We need a foot for the struts that brace a drone's arms; the same part serves both ends of each strut.

Take the mounting face as z = 0, with the eye's axis at x = 0, 16 mm above it. The strut pushes with up to 5.4 kN, toward +x and down into the face, at 36° to it. Its end is a fork with an 8.2 mm slot, a 10 mm nose radius round the eye and a 6 mm shoulder screw. The slot ends 12 mm from the eye, measured along the strut.

The face has M5 threads at (0, ±20) and a 12 mm hole at (5, 0), at least 4.5 mm deep. The face belongs to an aluminium part that can't take more holes. Outdoor use; 300 a year.

The 5.4 kN splits into 4.4 kN along the face and 3.2 kN into it. Two M5 screws shouldn't carry that shear, so an 11.92 mm spigot, 4 mm long, does: 4,400 / 112 mm² = 39 MPa.

The other risk is tipping. From the eye the thrust line meets the face 22 mm ahead. I run the base out to a toe at 30 mm, so the line falls inside it and the push holds the lug down. The screws then only keep it in place.

An 8 mm fin fills the fork. Bearing at the eye is 5,400 / (6 x 8) = 112 MPa, well within what 7075 takes. The fin slopes from 24 mm high down to the toe. The 5 mm base leaves 1 mm under the fork's nose, and is 54 mm wide for the screws.

It is milled from bar, fin first and then spigot, and the eye is drilled in a jig.

The model, in FreeCAD:

```python
"""Stay lug. The stay's line of thrust falls inside its toe, and its spigot takes the shear, so the two screws only hold it down."""

import FreeCAD as App
import Part
from FreeCAD import Vector

CLEAR = {3: 3.4, 4: 4.5, 5: 5.5, 6: 6.6, 8: 9}
EYE_HOLE = 6.1
FIN_T = 8
LUG_L = 14
LUG_W = 54
LUG_BASE = 5
LUG_EYE = 16
LUG_TOP = 24
LUG_SCREW = 20
LUG_TOE, LUG_SPIGOT_X, LUG_SPIGOT_D, LUG_SPIGOT_H = (30, 10), 5, 12, 4


def pair(x, y):
    return [(x, y), (x, -y)]


def outline(points):
    return Part.Face(Part.makePolygon(points + points[:1]))


LUG_SLOPE = ((LUG_L / 2, LUG_TOP), LUG_TOE)

heel, toe = -LUG_L / 2, LUG_TOE[0]

foot = [*pair(heel, LUG_W / 2), (-heel, -LUG_W / 2), *pair(toe, -FIN_T), (-heel, LUG_W / 2)]
base = outline([Vector(x, y, 0) for x, y in foot]).extrude(Vector(0, 0, LUG_BASE))
base = base.makeFillet(3, [e for e in base.Edges if e.BoundBox.ZLength > LUG_BASE / 2])

side = [(heel, LUG_BASE), (toe, LUG_BASE), *LUG_SLOPE[::-1], (heel, LUG_TOP)]
fin = outline([Vector(x, -FIN_T / 2, z) for x, z in side]).extrude(Vector(0, FIN_T, 0))

spigot = Part.makeCylinder((LUG_SPIGOT_D - 0.08) / 2, LUG_SPIGOT_H, Vector(LUG_SPIGOT_X, 0, -LUG_SPIGOT_H))

lug = base.multiFuse([fin, spigot]).removeSplitter()

holes = [Part.makeCylinder(CLEAR[5] / 2, LUG_BASE, Vector(x, y, 0)) for x, y in pair(0, LUG_SCREW)]
holes.append(Part.makeCylinder(EYE_HOLE / 2, 2 * FIN_T, Vector(0, -FIN_T, LUG_EYE), Vector(0, 1, 0)))

result = lug.cut(holes)
Part.show(result)
```
